A bicycle pump's valve head must slip on to a Schrader valve by hand, then grip it and seal when a plate squeezes this part from behind. Datum: the floor of its pocket, at the front of the head.
- Valve stem: 7.7 mm, entering through an 8.2 mm hole in the floor.
- Pocket: round, 10.9 mm across at the floor and 11.1 mm at 9.5 mm depth.
- Plate: flat, at 12 mm when released and 10 mm when locked. It has about 100 N to spare for this part.
- A pin on the plate, 2.4 mm thick at most, opens the valve. Its tip is at 5.8 mm when released and must not touch the valve then.
- Air at 6 bar comes through the plate.
- 200,000 a year.

A rubber sleeve that can't spread outward must bulge inward, on to the stem. I use NBR of 55 Shore A, compression moulded, 11 mm outside to fill the pocket.

The front 5.5 mm grips. Its bore is 7.8 mm, so the stem slips in with 0.05 mm a side, and a flared mouth leads it. Behind that, a lip with a 5.6 mm hole stops the valve's rim at 5.5 mm, which is 0.3 mm short of the released pin. The pin passes through the lip when the plate advances.

The sleeve is 12.2 mm long, so the plate holds it by 0.2 mm even when released; locked, it is shortened by 2.2 mm, or 18%. A uniform thick wall would take more force, so the rear bore is 8.3 mm. That leaves a thinner wall with room to bulge. The mould parts at the rear face, away from the grip.

CAD program (FreeCAD, mm):

```python
"""Port seal."""

import FreeCAD as App
import Part
from FreeCAD import Vector

SCHRADER = 7.7
SCHRADER_SEAL = (SCHRADER, 11, 8.3)
SEAL_L, SEAL_GRIP, SEAL_PRELOAD, STOP_D, STOP_T = 12, 5.5, 0.2, 5.6, 1.2


def make_port_seal(stem, d, rear, stop=None):
    """The front grips the stem; the thinner rear has room to bulge, and so limits the force that the plate needs. A Schrader valve's rim ends on the stop."""
    r, grip, end = d / 2, stem / 2 + 0.05, SEAL_L + SEAL_PRELOAD
    lip = [(stop / 2, SEAL_GRIP + STOP_T), (stop / 2, SEAL_GRIP)] if stop else []
    profile = [
        (grip + 0.4, 0), (r - 0.3, 0), (r, 0.6), (r, end),
        (rear / 2, end), (rear / 2, SEAL_GRIP + STOP_T),
        *lip,
        (grip, SEAL_GRIP), (grip, 0.8),
    ]
    points = [Vector(x, 0, z) for x, z in profile]
    face = Part.Face(Part.makePolygon(points + points[:1]))
    return face.revolve(Vector(0, 0, 0), Vector(0, 0, 1), 360)


result = make_port_seal(*SCHRADER_SEAL, STOP_D)
Part.show(result)
```
